Inside the rear compartment of a servo motor, an eight-way signal connector has to stand ready for the robot's plug. Design its support, 3,000 a year.

- Base: two pads, 9 mm across, tapped M4, 16 mm apart. The pads' face is the datum for height.
- Connector: body 19 × 11 mm, with a collar 23 × 13 mm. It snaps into a 2 mm panel. Its centre line runs parallel to the pads, 19 mm above them and midway between the screws.
- The panel's rear face stands 18 mm behind the line through the screws. The connector's mouth faces the screws and reaches 12 mm forward of that face.
- The cover leaves 36 mm above the pads.
- Plugging pushes with up to 60 N.
- The screws are driven from above with the connector in place. Air in the compartment is hot, about 110 °C.

A connector that snaps into a 2 mm panel, held above two pads, calls for an angle of 2 mm sheet. S355 is laser cut and bent once, which needs no special tool, and zinc plated.

The upright is 34 mm high, 2 mm below the cover, and 42 mm wide. Its window is 19.3 × 11.3 mm, 0.3 mm over the connector's body, which leaves the collar a rim to bear on and 11 mm of sheet at each side.

The foot runs forward under the connector's mouth and is 24 mm long. Its two 4.5 mm holes lie 18 mm from the upright's rear face. An 8 mm screw head there starts at 14 mm, so a driver passes in front of the connector, which ends at 12.

A 60 N push at 19 mm height bends the foot at the screws: 1,140 N mm over 33 × 2² / 6 = 22 mm³ is about 52 MPa, far below yield. The bend's inside radius is 2 mm.

CAD program (FreeCAD, mm):

```python
"""Signal bracket."""

import FreeCAD as App
import Part
from FreeCAD import Vector

CLEAR = {3: 3.4, 4: 4.5, 5: 5.5, 6: 6.6, 8: 9, 10: 11}  # holes that screws pass through
BRACKET_T, BRACKET_W, BRACKET_H, BRACKET_FOOT, BRACKET_SCREW_X, BRACKET_SCREW_Y = 2, 42, 34, 24, 18, 8
PLUG_HEIGHT = 19
PLUG_PLAY = 0.3
SIGNAL_PLUG = (19, 11, 4, 4.2)

plug = SIGNAL_PLUG

t = BRACKET_T
profile = [(0, 0, 2 * t), (BRACKET_FOOT, 0, 0), (BRACKET_FOOT, t, 0), (t, t, t), (t, BRACKET_H, 0), (0, BRACKET_H, 0)]
points = [Vector(x, -BRACKET_W / 2, z) for x, z, r in profile]
angle = Part.Face(Part.makePolygon(points + points[:1])).extrude(Vector(0, BRACKET_W, 0))
for x, z, r in profile:
    if r:
        corner = [e for e in angle.Edges if e.CenterOfMass.distanceToPoint(Vector(x, 0, z)) < 1e-4]
        angle = angle.makeFillet(r, corner)

width, height = plug[0] + PLUG_PLAY, plug[1] + PLUG_PLAY
angle = angle.cut(Part.makeBox(t, width, height, Vector(0, -width / 2, PLUG_HEIGHT - height / 2)))
for y in (BRACKET_SCREW_Y, -BRACKET_SCREW_Y):
    angle = angle.cut(Part.makeCylinder(CLEAR[4] / 2, t + 2, Vector(BRACKET_SCREW_X, y, -1)))

result = angle
Part.show(result)
```
